- One of two side plates that join the tilting head of a glass lifter to its pivot.
- Datum: the pivot's axis; x toward the glass, z up.
- Pivot sleeve: 50 mm round, at 0, 0.
- Head plate: its face toward the pivot at x = 115, from z = -347 to 60.
- Bearing housing: 110 mm round, axis along x at z = -85, from x = 0 to 125. The cheek lies against its side.
- Reducer's seat plate: its face toward the glass at x = 36, from z = -360 to -210. The reducer behind it reaches up to z = -199.
- Load: up to 29 kN at the pivot, shared by both cheeks and two levers; 2.7 kN m of tilting moment from the pane.
- Outdoors, painted with the head.
- 300 a year.

Four neighbours lie in one plane, so a single flat plate can tie them all together. I cut it by laser from 10 mm S355 and weld it in.

The front edge follows the head plate for 382 mm, from z = -337 to 45. Over that depth half the tilting moment gives only about 6 MPa. The lower rear edge stands at x = 36 and carries the reducer's seat plate, which keeps both plates parallel. Above the reducer the edge slopes back to the pivot.

Round the sleeve the plate has a 38 mm radius. The hole is 50.4 mm, for an easy fit before welding, which leaves 12.8 mm on each side. If the cheeks took all 29 kN, that section would see about 57 MPa.

Two 40 mm holes lie in the lower web. The plate is the same for left and right.

The model, in CadQuery:

```python
"""Head cheek. x runs toward the glass, and y is the brief's z. The origin is the middle of the frame's face toward the pivot, so the pivot's axis lies at (-170, 85)."""

import math
import cadquery as cq

WELD_GAP = 0.4  # a welded boss has this much play in its hole
MODULE = 4
GEAR_TEETH = 80
PINION_TEETH = 20
PINION_Z = -MODULE * (GEAR_TEETH + PINION_TEETH) / 2
HEAD_Y, HEAD_T = -45, 10  # the head plate's face toward the glass, and the thickness of all the head's plates
HEAD_W, HEAD_TOP, HEAD_BOTTOM = 150, 145, -262
REDUCER_Y = -200
REDUCER_T = 112
SEAT_Y = REDUCER_Y + REDUCER_T / 2
MAST_Y, PIVOT_Z = -170, 85
SLEEVE_D = 50
EYE_R = 38


def tangent_point(x, y, side):
    """Where the line from (x, y) touches the round about the pivot; side is 1 or -1."""
    dx, dy = x - MAST_Y, y - PIVOT_Z
    angle = math.atan2(dy, dx) + side * math.acos(EYE_R / math.hypot(dx, dy))
    return MAST_Y + EYE_R * math.cos(angle), PIVOT_Z + EYE_R * math.sin(angle)


HEAD_FRONT = HEAD_Y - HEAD_T

foot, seat_y = HEAD_BOTTOM + 10, SEAT_Y + HEAD_T
top = (HEAD_FRONT, HEAD_TOP - 15)
waist = (MAST_Y + 8, 10)

cheek = (
    cq.Workplane("XY")
    .moveTo(HEAD_FRONT, foot)
    .lineTo(*top)
    .lineTo(*tangent_point(*top, 1))
    .threePointArc((MAST_Y - EYE_R, PIVOT_Z), tangent_point(*waist, -1))
    .lineTo(*waist)
    .lineTo(seat_y, PINION_Z + HEAD_W / 2 + 10)
    .lineTo(seat_y, foot)
    .close()
    .extrude(HEAD_T)
)

holes = (
    cq.Workplane("XY")
    .pushPoints([(MAST_Y, PIVOT_Z)])
    .circle((SLEEVE_D + WELD_GAP) / 2)
    .extrude(HEAD_T)
    .pushPoints([((HEAD_FRONT + seat_y) / 2, z) for z in (PINION_Z, PINION_Z / 2)])
    .circle(40 / 2)
    .extrude(HEAD_T)
)

result = cheek.cut(holes)
```
